- The top of a handset's control stick, where a child's thumb rests and pushes.
- Datum: the stick's pivot, heights along the stick.
- Stick: a round stem of 5.8 mm, ending at 18.8 mm, with a pilot hole in its end for a 2.2 x 6.5 mm screw. The screw's pan head is 4.2 mm across and 1.83 high.
- The stick tilts 18 degrees every way.
- Below it a fixed ring, 24.4 mm outside and 19.4 inside, rises to 9.1 mm. The cap must never touch it, and must go on after it.
- The thumb must not feel the screw. Indoor use, sweaty hands.
- 200,000 a year.

The ring is fitted first, so the cap goes on from above and is held by one screw down into the stem. A socket 1.4 mm deep and 5.92 mm wide centres it on the stem, and 1.1 mm of material lies under the screw head.

I make it 15 mm across, enough for a thumb, and 6 mm high. The top is dished by 0.6 mm so that the thumb stays put. The screw sets the height: in a cap 4.5 mm high its head would stand 0.4 mm out of the dish, and a thumb would feel it. At 6 mm the head lies 1.1 mm below the dish. At full tilt the lower edge is still about 5 mm above the ring.

It is moulded in ABS. A solid puck would sink as it cools, so an annular groove 3.9 mm deep is cored from below, leaving a top about 1.8 to 2.1 mm thick. The outline is widest partway up. The mould parts there, and each half draws off freely.

CAD program (build123d, mm):

```python
"""Thumb cap. z = 0 lies 28.1 below the stick's pivot."""

from build123d import *

THIN = 1.4
RIB = 1.2
CLEAR_D = 2.5
HEAD_ROOM_D = 4.7
STEM_D = 5.8
THUMB_D = 15
THUMB_Z = (45.5, 51.5)  # the dish lies 1.1 above the screw's head


def turned(profile, at=(0, 0)):
    """A solid of revolution about z from its (radius, z) corners."""
    return Pos(*at) * Solid.revolve(Face(Wire.make_polygon([(r, 0, z) for r, z in profile])), 360, Axis.Z)


THUMB_SEAT_Z = THUMB_Z[0] + THIN + 1.1

(low, top), r, socket = THUMB_Z, THUMB_D / 2, STEM_D / 2 + 0.06
with BuildPart() as cap:
    add(turned([(socket + 0.1, low), (socket + RIB, low), (socket + RIB + 0.1, low + 3.9), (r - 2, low + 3.9), (r - 1.9, low), (r - 0.9, low), (r, low + 1.6), (r - 0.1, top - 1.1), (r - 1, top), (r - 1.8, top), (HEAD_ROOM_D / 2 + 0.1, top - 0.6), (HEAD_ROOM_D / 2, THUMB_SEAT_Z),
                (CLEAR_D / 2, THUMB_SEAT_Z), (CLEAR_D / 2, low + THIN), (socket, low + THIN)]))

result = cap.part
```
